Four of these square a tool holder to a lathe turret and stop it from twisting under the cut.

- Holder flange: 10 thick, with a notch at the middle of each edge, 15.01 wide, 7 deep from the edge, inside corners of 0.4 radius.
- Notch floor: a tapped M4 hole, 4.3 below the flange's seating face, thread 6.5 deep.
- Turret: slots 15 wide and 6 deep in the face that the flange seats on.
- The holder's body closes the notch from below, 10 under the seating face. The key must not bear on it.
- Nothing may stand out past the flange's edge.
- Load: 144 N m of twist. If two opposite keys take it at 34 mm from the centre, that is 2.1 kN each.
- Coolant and chips; the holder is changed often.
- 960 a year.

The key works as a block in side pressure, two thirds in the flange and one third in the turret. It is 15 wide, 15 high and 7 thick, so it fills the notch and ends flush with the flange's edge.

It stands 5.2 above the seating face, 0.8 short of the slot's floor. Lead chamfers of 1.2 leave about 4 x 6.5 mm of flank in the slot: 2,100 / 26 = 81 MPa. Frequent changes wear that flank, so the piece is milled from 16MnCr5, case-hardened and ground to width.

One countersunk M4 screw holds it. The cone also fixes its height, 0.2 clear of the body below, so the flange alone seats the holder. The sink is 9 wide, which buries the head.

The two back corners carry 0.5 chamfers. Without them the key would ride on the notch's 0.4 radii and not reach its floor.

The model, in CadQuery:

```python
"""Locating key. z = 0 is the outer face, the origin on the screw."""

import cadquery as cq

CLEAR = {4: (4.5, 7.5), 5: (5.5, 9.5)}  # thread: clearance hole, counterbore
LUG_W, LUG_H, LUG_T, LUG_LEAD, LUG_SCREW_Z, LUG_SINK = 15, 15, 7, 1.2, 5.5, 9  # the locating keys
LUG_CORNER = 0.5

key = (
    cq.Workplane("XY")
    .center(0, LUG_H / 2 - LUG_SCREW_Z)
    .rect(LUG_W, LUG_H)
    .extrude(-LUG_T)
    .edges("|Z and >Y")
    .chamfer(LUG_LEAD)
)

corners = (  # clear of the notch's round corners
    cq.Workplane("XZ")
    .pushPoints([(-LUG_W / 2, -LUG_T), (LUG_W / 2, -LUG_T)])
    .polygon(4, 2 * LUG_CORNER)
    .extrude(LUG_H, both=True)
)
key = key.cut(corners)

key = (
    key.faces(">Z")
    .workplane(origin=(0, 0, 0))
    .cskHole(CLEAR[4][0], LUG_SINK, 90)
)

result = key
```
